The top of a camera enclosure at a conveyor's infeed closes a space 605 long and 1,660 wide over two folded side walls of 2 mm steel, whose outer bends have a radius of 4, and joins them permanently. From the edge next to the machine and the rear edge, a 0.48 kg camera hangs under a 60 square cross tube by M5 screws at 300 by 550 and 590; a 0.6 kg light bar hangs directly below on M5 screws at 440 by 440 and 700, and their cables enter by a 25 grommet at 370 by 570. Fifteen a year, indoors.

The walls are 2 mm steel and the joint is welded, so the roof is the same sheet: DC01, 2 thick. Equal thickness lets both sides of the weld heat alike, which limits warping.

It stays flat, 605 x 1,660, and lies on the walls' upper edges. The corners have a radius of 4 to follow the walls' bends, so no point stands out over them.

The camera's two 5.5 holes lie over the cross tube. Its screws pass through sheet and tube, and the tube keeps the camera steady. The light bar is less sensitive to small movements and hangs from the sheet itself, 140 further on. The grommet's hole sits between the two, so both leads stay short.

Everything is cut by laser in one go. The outer edges are brushed to 0.3 before welding and coating.

CAD program (CadQuery, mm):

```python
"""Enclosure roof. X and Y count from the machine's middle: the edge next to the machine lies at x = 1440, the rear edge at y = 830. The underside is at z = 0."""

import cadquery as cq

BAY_PITCH, BAY_W, BAY_D = 1450, 1430, 1660
GROMMET_HOLE = 25
SHEET_T = 2
EDGE_BREAK = 0.3  # brushed onto the cut edges that a hand meets, where a piece is too large to be tumbled
LANES = {"Product": (260, 913, -2180, 3100), "Case": (-280, 793, -2230, 2100)}  # y, z, drive roller's x, tail roller's x
SHROUD_X = (BAY_PITCH / 2 + BAY_W / 2, 2045)
CAMERA_X = 1740
LIGHT_X = 1880
CLEAR = {3: 3.4, 4: 4.5, 5: 5.5, 6: 6.6, 8: 9, 10: 11, 12: 13.5, 16: 17.5}


def pair(at, span):
    """Two points, a span apart along Y, with their middle at the given place."""
    return [(at[0], at[1] + side * span / 2) for side in (-1, 1)]


def camera_screws():
    return pair((CAMERA_X, LANES["Product"][0]), 40)


def light_screws():
    return pair((LIGHT_X, LANES["Product"][0]), 260)


roof = (
    cq.Workplane("XY", origin=(SHROUD_X[0], 0, 0))
    .box(SHROUD_X[1] - SHROUD_X[0], BAY_D, SHEET_T, centered=(False, True, False))
    .edges("|Z")
    .fillet(2 * SHEET_T)
    .faces("|Z")
    .edges()
    .chamfer(EDGE_BREAK)
    .faces(">Z")
    .workplane(origin=(0, 0, 0))
    .pushPoints(camera_screws() + light_screws())
    .hole(CLEAR[5])
    .pushPoints([(CAMERA_X + 70, LANES["Product"][0])])
    .hole(GROMMET_HOLE)
)

result = roof
```
